Two cable pulleys in a prosthetic hand turn on this pin, so 40 are needed a year. Each pulley has a 3 mm bore and is 2.2 mm wide. In one place the pin passes a bracket 5 mm thick, and pulley and bracket with their gap make 7.3 mm. In the other it passes a slider and the slotted rail below, 7.4 mm in all, and travels along a 3.1 mm slot. Both supports have reamed 3 mm holes and hold the pin on one side of the pulley only, with the pulley's middle 1.2 mm from the support. The worst load is a cable at 100 N that turns almost right back, about 200 N on the pulley. The pin must come out for a cable change.

A pin that is a pulley's bearing and also rubs along a slot wants a hard surface, so it is 420 stainless, turned, hardened and ground. The shank is 2.96 mm, which turns freely in the 3 mm bores. At 200 N and 1.2 mm of overhang it bends with 240 N mm, or about 94 MPa.

One length serves both places. The grip is 7.6 mm, which leaves 0.3 mm of end play in the bracket and 0.2 mm at the slider.

A head 4.5 mm across and 0.9 mm high keeps the pulley on, with a shallow slot for a screwdriver. At the other end a 1.9 mm groove takes a standard retaining clip, and 0.6 mm of shank stands beyond it. The clip comes off without a press, so the cable can be changed.

The part in FreeCAD (millimetres):

```python
"""Balance pin."""

import FreeCAD as App
import Part
from FreeCAD import Vector

PLAY = 0.04
LEAD_IN = 0.3
PIN_D, PIN_HEAD_D, PIN_HEAD_H, PIN_SLOT_W, PIN_SLOT_H = 3, 4.5, 0.9, 1, 0.4
CLIP_GROOVE = 1.9
CLIP_T = 0.5
PIN_TAIL = 0.6
OUTER_R = 4.5
PULLEY_W = 2.2
RAIL_X = (-1.8, -0.2)
BALANCE_GRIP = OUTER_R + PULLEY_W / 2 + 0.2 - RAIL_X[0]

JOURNAL = (PIN_D - PLAY) / 2


def pin_outline(grip):
    groove = -grip - CLIP_T - 0.05
    tail = groove - PIN_TAIL
    return [(0, tail), (JOURNAL - LEAD_IN, tail), (JOURNAL, tail + LEAD_IN), (JOURNAL, groove),
            (CLIP_GROOVE / 2, groove), (CLIP_GROOVE / 2, -grip), (JOURNAL, -grip),
            (JOURNAL, 0), (PIN_HEAD_D / 2, 0), (PIN_HEAD_D / 2, PIN_HEAD_H), (0, PIN_HEAD_H)]


def turned(outline):
    """A solid of revolution."""
    points = [Vector(r, 0, z) for r, z in outline]
    face = Part.Face(Part.makePolygon(points + points[:1]))
    return face.revolve(Vector(0, 0, 0), Vector(0, 0, 1), 360)


grip = BALANCE_GRIP

pin = turned(pin_outline(grip))
slot = Part.makeBox(2 * PIN_HEAD_D, PIN_SLOT_W, PIN_SLOT_H + 1,
                    Vector(-PIN_HEAD_D, -PIN_SLOT_W / 2, PIN_HEAD_H - PIN_SLOT_H))

result = pin.cut(slot)
Part.show(result)
```
